The four sides of a laminated floor panel need closing against knocks and mop water, and static has to pass down them from the covering to the supports under the panel's edge. The panel is 32 mm thick and 597.6 mm square at its top, with sides that lean inwards by 3 degrees going down. The finished panel may measure no more than 599.8 mm, to fit among its neighbours. The floor as a whole should have 1 megohm to 1 gigohm to earth. That makes 800,000 pieces a year.

There is 1.1 mm a side to use: 0.1 mm of glue and 1 mm of band. I take carbon-filled PVC band from coil, glued on with conductive hot melt and trimmed flush with both faces by an edge bander.

The section is a leaning parallelogram, 1 mm thick and the full 32 mm high. Its top edge touches the covering's level and its lower edge stands on the supports, so it bridges the insulating core. At 10⁴ ohm m four bands give 10⁴ x 0.032 / 0.0024 = 0.13 megohm, low enough to leave the covering in charge of the total.

The strips come in two lengths, two of each to a panel. The first pair is 597.6 mm long at the top, trimmed flush with the panel's bare sides. The second pair covers their ends, so it is 597.6 + 2 x 1.1 = 599.8 mm long. Four alike of 598.8 mm, each covering the end of the next, would save a length, but an edge bander can't close that ring: the first band would have to stand 1.1 mm past its corner, and the last be tucked in behind it, where no saw can trim its end. The program draws the longer strip, or the shorter one with COVERS_ENDS set to False. The ends are sawn at the same 3 degree lean, to follow the adjoining sides.

CAD program (CadQuery, mm):

```python
"""Edge strip."""

from math import radians, tan
import cadquery as cq

GRID = 600
PANEL_SIDE = GRID - 0.2  # over the edge strips; leaves a joint to the next panel
COVERING_T = 1.5
CORE_T = 29.5
BACKING_T = 1  # takes the pull of the rated load at an edge
EDGE_T, GLUE_T = 1, 0.1
EDGE_LEAN = 3  # degrees, so that the panel lifts clear of its neighbours
PANEL_T = BACKING_T + CORE_T + COVERING_T
LEAN = tan(radians(EDGE_LEAN))
COVERS_ENDS = True  # the second pair, over the ends of the first; False draws the first, flush with the panel's bare sides
EDGE_L = PANEL_SIDE if COVERS_ENDS else PANEL_SIDE - 2 * (EDGE_T + GLUE_T)
EDGE_SECTION = [(0, 0), (PANEL_T * LEAN, -PANEL_T), (PANEL_T * LEAN + EDGE_T, -PANEL_T), (EDGE_T, 0)]  # (inward, up) from the panel's upper edge

# the ends lean with the panel's sides
outline = (
    cq.Workplane("XZ")
    .polyline([
        (-EDGE_L / 2, 0),
        (EDGE_L / 2, 0),
        (EDGE_L / 2 - PANEL_T * LEAN, -PANEL_T),
        (-EDGE_L / 2 + PANEL_T * LEAN, -PANEL_T),
    ])
    .close()
    .extrude(PANEL_T, both=True)
)

strip = (
    cq.Workplane("YZ")
    .polyline(EDGE_SECTION)
    .close()
    .extrude(PANEL_SIDE, both=True)  # overlong, for the outline to trim
    .intersect(outline)
)

result = strip
```
